- Cross wall in the welded aluminium tub of an outdoor robot. It parts the equipment bay from the battery or electronics space and ties the side walls together.
- Datum: tub floor, middle plane. The side walls' inner faces are at ±205 mm, their top edge at 231 mm.
- One drive belt a side runs through the wall's plane, up to 69 mm high. Depending on side and end, it lies 110 to 146 or 151 to 187 mm from the middle. The belts are endless and are threaded through after the tub is welded.
- Cable bundles pass at (±186, 129), (-72, 173) and (±45, 57), each in a grommet for a 30 mm hole.
- A 25 mm battery strap passes at height 160 and is screwed down with M5 at height 143, both on the middle plane. A hard knock pulls 600 N in it.
- The same wall serves at both ends of the bay.
- 500 a year.

The wall has to join floor and sides yet leave the belts free, so it becomes a T. A stem 192 mm wide stands on the floor, and above 81 mm the wall widens to the full 410 mm. That leaves 12 mm over the belts and 13 mm beside them, in openings 109 mm wide through which a loose belt can be threaded. The inner corners have a 5 mm radius, so no sharp notch starts a crack.

I laser-cut it from 3 mm 5052-H32, which welds to the aluminium tub. It stays flat, with no bend to hold true while welding.

The five 30 mm holes are all cut in every wall, so one blank serves both ends, at the price of holes that one end doesn't use. The strap gets a 34 x 8 mm slot, and below it a 6.4 mm hole for an M5 clinch nut, since 3 mm is too thin for a good thread under 600 N. The strap turns down to its screw over the slot's lower edge, and a sharp laser-cut edge would chafe it. So the slot's rim is rounded to 1 mm on the wall's front face, which is the bay side at the battery end, before the wall is coated. The wall is powder-coated with the tub.

CAD program (FreeCAD, mm):

```python
"""Bulkhead, drawn flat: x to the robot's left from the middle plane, y up from the ground. The tub floor is at y = 133."""

import FreeCAD as App
import Part
from FreeCAD import Vector

TUB_Y = 210
WALL = 5
PAN_T = 3
BELLY = 130
TOP = 364
INSIDE, FLOOR = TUB_Y - WALL, BELLY + PAN_T
BELT_WAY = (96, 214)
GROMMET_HOLE = 30
WAYS = {"right": (-186, 262), "left": (186, 262), "high": (-72, 306), "low right": (-45, 190), "low left": (45, 190)}  # cable holes of a bulkhead
WEBBING_W = 25
WEBBING_SLOT = 293
WEBBING_SCREW = 276

y, z = BELT_WAY
half = [(y, FLOOR), (y, z), (INSIDE, z), (INSIDE, TOP)]
points = [Vector(a, b, 0) for a, b in half + [(-a, b) for a, b in half[::-1]]]
wall = Part.Face(Part.makePolygon(points + points[:1])).extrude(Vector(0, 0, PAN_T))
corners = [e for e in wall.Edges if abs(abs(e.CenterOfMass.x) - y) + abs(e.CenterOfMass.y - z) < 1]
wall = wall.makeFillet(5, corners)

holes = [Part.makeCylinder(GROMMET_HOLE / 2, PAN_T, Vector(a, b, 0)) for a, b in WAYS.values()]

# the battery strap's way, and its clinch nut
r = 4
end = (WEBBING_W + 9) / 2
x = end - r
low, high = WEBBING_SLOT - r, WEBBING_SLOT + r
slot = Part.Wire([
    Part.LineSegment(Vector(-x, low, 0), Vector(x, low, 0)).toShape(),
    Part.Arc(Vector(x, low, 0), Vector(end, WEBBING_SLOT, 0), Vector(x, high, 0)).toShape(),
    Part.LineSegment(Vector(x, high, 0), Vector(-x, high, 0)).toShape(),
    Part.Arc(Vector(-x, high, 0), Vector(-end, WEBBING_SLOT, 0), Vector(-x, low, 0)).toShape(),
])
holes.append(Part.Face(slot).extrude(Vector(0, 0, PAN_T)))
holes.append(Part.makeCylinder(3.2, PAN_T, Vector(0, WEBBING_SCREW, 0)))
wall = wall.cut(holes)

# the strap turns down over the slot's rim on the front face
rim = [
    e for e in wall.Edges
    if abs(e.CenterOfMass.z - PAN_T) < 0.01
    and abs(e.CenterOfMass.x) < WEBBING_W
    and abs(e.CenterOfMass.y - WEBBING_SLOT) < 5
]
wall = wall.makeFillet(1, rim)

result = wall
Part.show(result)
```
